- Covers the wheel screws in the middle of a robot's rim, and keeps a rubber plug from working out of the hub behind it. It needn't seal.
- Datum: the wheel's middle plane, outboard positive; mm.
- Rim recess: 47 across, from a floor at −5 to a flat boss face at 5. A groove 48 across runs round it from −4.2 to −2.2.
- In the recess: five screw heads, 10 across on a 34 circle, up to 1. The plug's head ends at −4; the plug is 12 long under its head.
- Limit outboard: the tyre's side, at 45.
- Must go on by hand and come off with a flat blade, many times.
- Gravel, mud, sun and frost.
- Four wheels a robot, 800 caps a year.

Repeated snapping asks for a tough, springy plastic, so the cap is acetal. Plain acetal chalks and cracks in the sun, so the rod is a UV-stabilised grade. At 800 a year a mould is hard to justify for so small a piece. It is turned from rod, and the slots are milled.

Twelve slots, 3 mm wide, divide the skirt into fingers 0.8 mm thick. Each barb stands 0.3 mm proud of the recess and drops into the groove. Bent about 8 mm from its root, a finger strains by roughly 1.5 × 0.8 × 0.3 / 8² = 0.6%, which acetal takes repeatedly. Both sides of the barb slope, so it also lets go again. The snap force is to be tested.

The skirt's inside radius is 22.6 mm and the screw heads reach 22. While a barb is pressed in by 0.3 mm, its finger's tip, 1.8 mm further on, swings in by 0.3 × (1 + 1.5 × 1.8 / 7.8) = 0.4 mm, which leaves 0.2 mm to the heads. With an inside radius of 22.4 mm the tips would touch them. The cap's floor lies 10 mm above the plug's head, less than the plug's length, so the plug can't leave its bore.

A 50 mm rim sits on the boss face. An 8 mm notch under its edge takes the blade.

The part in build123d (millimetres):

```python
"""Hub cap, turned from UV-stabilised acetal rod."""

from build123d import *

RIM_BOSS = 5
RIM_RECESS_D = 47
RIM_RECESS_FLOOR = -5
CAP_FLOOR, CAP_FINGERS, CAP_SLOT, CAP_NOTCH = 6, 12, 3, 8
CAP_BARB = [(23.3, -4.6), (23.8, -3.2), (23.8, -2.8), (23.4, -2.1), (23.4, RIM_BOSS)]
CAP_FACE, CAP_BOSS_R, CAP_BOSS_HIGH = 9, 10, 1
HUB_CAP = [*CAP_BARB, (24.2, RIM_BOSS), (25, RIM_BOSS + 0.8), (25, 7), (22, CAP_FACE), (CAP_BOSS_R + CAP_BOSS_HIGH, CAP_FACE), (CAP_BOSS_R, CAP_FACE + CAP_BOSS_HIGH),
           (0, CAP_FACE + CAP_BOSS_HIGH), (0, CAP_FLOOR), (22.6, CAP_FLOOR), (22.6, CAP_BARB[0][1])]  # at 22.6 the bent fingers clear the screw heads


def outline(points, plane=Plane.XY):
    """A face through corners (u, v) or (u, v, radius)."""
    with BuildSketch() as shape:
        Polygon(*[p[:2] for p in points], align=None)
        for u, v, radius in (p for p in points if len(p) == 3 and p[2]):
            fillet(shape.vertices().sort_by_distance((u, v, 0))[0], radius)
    face = shape.face()
    return plane * (face if face.normal_at().Z > 0 else -face)


def section(points):
    """The half section (r, z) of a round piece."""
    return outline(points, Plane.XZ)


def block(x, y, z, mode=Mode.ADD):
    """A box between the limits x, y and z."""
    with Locations((sum(x) / 2, sum(y) / 2, sum(z) / 2)):
        Box(abs(x[1] - x[0]), abs(y[1] - y[0]), abs(z[1] - z[0]), mode=mode)


def both(half):
    return -half, half


with BuildPart() as cap:
    revolve(section(HUB_CAP), Axis.Z)
    with Locations((0, 0, RIM_BOSS)), PolarLocations(RIM_RECESS_D / 2, CAP_FINGERS):
        Box(5, CAP_SLOT, 12, align=(Align.CENTER, Align.CENTER, Align.MAX), mode=Mode.SUBTRACT)
    block(both(CAP_NOTCH / 2), (-26, -20), (RIM_RECESS_FLOOR, CAP_FLOOR), Mode.SUBTRACT)

result = cap.part
```
